Cover for the encoder at the back of a servo motor; it also carries the signal socket. IP67, 6,000 a year. Datum: motor mounting face, z rearward, y up.

- Seat: flat face at z = 180.8 with a 1 mm gasket sunk in the motor. Pilot 75.7 across, up to z = 183. M4 threads at radius 54 on the diagonals.
- Inside: encoder 71 across; boards and wiring reach z = 222.
- Socket: on top, axis at z = 204, base 38.1 square with its underside at y = 67, M3 holes on a 29.4 square. Its 26 mm barrel and solder cups reach 11 below the base. A 1 mm gasket under it must be squeezed to 0.8. Five cores run down from it to the boards.
- Nothing may pass z = 250.

The motor's back may reach 100 C.

A cup with a square tower on one side, drafted along one axis, is a natural die casting in A380. Only the mouth, the socket's pad and the holes are cut.

The cup's mouth is 76 and fits over the pilot; its end is at z = 226, with a roof of 2.8 that just clears the wiring. The tower is 42 wide with walls of 2.8, and its room is open to the cup, so the cores run straight down. A 4 mm foot with four lugs takes the M4 screws outside the gasket.

The pad is milled at y = 66.2. Four round stops stand 0.8 above it and carry the socket's base, which sets the gasket's squeeze. Ribs inside the tower thicken the metal under the M3 holes, so these stay blind and cannot leak. There are 29 radial fins, 10 degrees apart, round the rest of the cup.

The model, in build123d:

```python
"""Encoder cover."""

import math
from build123d import *

STOCK = 0.6  # machining stock on die castings
DRAFT_OUT = 1.2
DRAFT_IN = 2.5
GASKET_GAP = 0.8
STOP_D = 5.2
EDGE_BREAK = 0.3  # on the castings' cut edges that a hand meets
DIAGONALS = (45, 135, 225, 315)
COVER_SEAT_Z = 180
COVER_SCREW_R = 54
SIGNAL = dict(z=204, top=88, base=38.1, holes=29.4, thread=31.75, rim=29, bore=27.2, barrel=26, pad=40)
SOCKET_H = 21
COVER_Z, COVER_END = COVER_SEAT_Z + GASKET_GAP, 226
COVER_R, COVER_BORE, COVER_ROOF, COVER_FOOT_R, COVER_FOOT_T, COVER_LUG = 40.8, 76, 2.8, 49.5, 4, 11
TOWER_HALF, TOWER_WALL, TOWER_ROOF = 21, 2.8, 3
TOWER_RIB_X, TOWER_RIB_H, TOWER_TAPPED, TOWER_DRILLED = 12.2, 7.2, 5.3, 6.1  # inner ribs that keep the socket's screw holes blind
TOWER_TOP = SIGNAL["top"] - SOCKET_H - GASKET_GAP
COVER_FIN_STEP, COVER_FIN_T, COVER_FIN_R = 10, (3.9, 2.4), (48.5, 46.3)  # at the foot and at the tip


def polar(r, angle):
    return r * math.cos(math.radians(angle)), r * math.sin(math.radians(angle))


def circle_of(r, angles):
    return [polar(r, a) for a in angles]


def square_of(side):
    return [(x * side / 2, y * side / 2) for x, y in ((1, 1), (-1, 1), (-1, -1), (1, -1))]


def lean(depth, angle):
    return depth * math.tan(math.radians(angle))


def level(z):
    return Plane.XY.offset(z)


def figure(points, plane=Plane.XY):
    """A closed outline through (u, v) or (u, v, corner radius)."""
    with BuildSketch(plane) as sketch:
        with BuildLine():
            Polyline(*[p[:2] for p in points], close=True)
        make_face()
        for p in points:
            if len(p) == 3:
                fillet(sketch.vertices().sort_by_distance((p[0], p[1], 0))[0], p[2])
    return sketch.sketch


def section(points):
    """Half section (radius, z) of a round piece."""
    return figure(points, Plane.XZ)


def bores(places, d, z0, z1, d1=None):
    """Round holes or posts along Z; tapered if d1, the diameter at z1, is given."""
    with BuildPart() as pin:
        revolve(section([(0, z0), (d / 2, z0), ((d1 or d) / 2, z1), (0, z1)]), Axis.Z)
    return [Pos(*p) * pin.part for p in places]


def blind(places, d, face, way, depth, thread=0, tapped=0):
    """Drilled blind holes from the face at that z, running the way +1 or -1, with their thread at the major diameter."""
    mouth = [(thread / 2, -1), (thread / 2, tapped), (d / 2, tapped)] if thread else [(d / 2, -1)]
    points = [(0, -1), *mouth, (d / 2, depth), (0, depth + lean(d / 2, 20))]
    with BuildPart() as hole:
        revolve(section([(r, face + way * z) for r, z in points]), Axis.Z)
    return [Pos(*p) * hole.part for p in places]


def face_on(part, plane):
    """The face of a part that reaches furthest in that plane."""
    return max(part.faces().filter_by(plane).filter_by(lambda f: plane.contains(f.center())), key=lambda f: f.outer_wire().length)


def on_top(y, z):
    """A place on the socket side: its Z points away from the axis, its Y toward the flange."""
    return Plane(origin=(0, y, z), x_dir=(1, 0, 0), z_dir=(0, 1, 0)).location


COVER_SCREWS = circle_of(COVER_SCREW_R, DIAGONALS)


def keyhole(r, half, top, z, corner):
    """The cover's plan: a round cup, and the tower that carries the socket."""
    with BuildSketch(level(z)) as plan:
        Circle(r)
        Rectangle(2 * half, top, align=(Align.CENTER, Align.MIN))
        fillet([v for v in plan.vertices() if v.Y > 1], corner)
    return plan.sketch


def cover_foot(z, top):
    with BuildSketch(level(z)) as foot:
        Circle(COVER_FOOT_R)
        Rectangle(2 * TOWER_HALF + 4, top, align=(Align.CENTER, Align.MIN))
        with PolarLocations(COVER_SCREW_R - COVER_LUG / 2, 4, DIAGONALS[0]):
            SlotCenterToCenter(COVER_LUG, COVER_LUG)
        fillet([v for v in foot.vertices() if abs(v.Y) > 1 and math.hypot(v.X, v.Y) < COVER_FOOT_R + 0.1], 2)
    return foot.sketch


def cover_casting():
    mouth, foot = COVER_Z - STOCK, COVER_Z + COVER_FOOT_T
    high = COVER_END - mouth
    top = TOWER_TOP + GASKET_GAP + lean(high, DRAFT_OUT) + 0.05
    with BuildPart() as fin:
        for z, t, r in zip((foot - 1, COVER_END), COVER_FIN_T, COVER_FIN_R):
            with BuildSketch(level(z)):
                with Locations(((r + 35) / 2, 0)):
                    SlotOverall(r - 35, t)
        loft(ruled=True)
        fillet(fin.edges().group_by(Axis.Z)[-1], 1)
    with BuildSketch(level(mouth)) as room:
        add(keyhole(COVER_BORE / 2, TOWER_HALF - TOWER_WALL, TOWER_TOP - TOWER_ROOF, 0, 2))
        with Locations(*[(s * (TOWER_RIB_X + 10), TOWER_TOP - TOWER_RIB_H + 10) for s in (1, -1)]):
            RectangleRounded(20, 20, 1.5, mode=Mode.SUBTRACT)
    with BuildPart() as cover:
        extrude(keyhole(COVER_R, TOWER_HALF, top, mouth, 2), high, dir=(0, 0, 1), taper=DRAFT_OUT)
        fillet(cover.edges().group_by(Axis.Z)[-1], 0.8)
        extrude(cover_foot(mouth, top - 0.3), foot - mouth, dir=(0, 0, 1), taper=DRAFT_IN + 1)
        add([Rot(Z=a) * fin.part for a in range(130, 411, COVER_FIN_STEP)])
        extrude(room.sketch, high - COVER_ROOF, dir=(0, 0, 1), taper=1.5, mode=Mode.SUBTRACT)
    return cover.part


TOWER_PAD = Plane(on_top(TOWER_TOP, 0))

with BuildPart() as cover:
    add(cover_casting())
    split(bisect_by=level(COVER_Z))
    split(bisect_by=TOWER_PAD, keep=Keep.BOTTOM)
    chamfer(face_on(cover.part, TOWER_PAD).outer_wire().edges(), EDGE_BREAK)
    add(bores(COVER_SCREWS, 4.5, COVER_Z - 1, COVER_Z + COVER_FOOT_T + 1), mode=Mode.SUBTRACT)
    with Locations(on_top(TOWER_TOP, SIGNAL["z"])):
        add(bores(square_of(SIGNAL["holes"]), STOP_D, 0, GASKET_GAP))
        add(bores([(0, 0)], SIGNAL["barrel"] + 1, 1, -10) + blind(square_of(SIGNAL["holes"]), 2.5, GASKET_GAP, -1, TOWER_DRILLED, 3, TOWER_TAPPED), mode=Mode.SUBTRACT)

result = cover.part
```
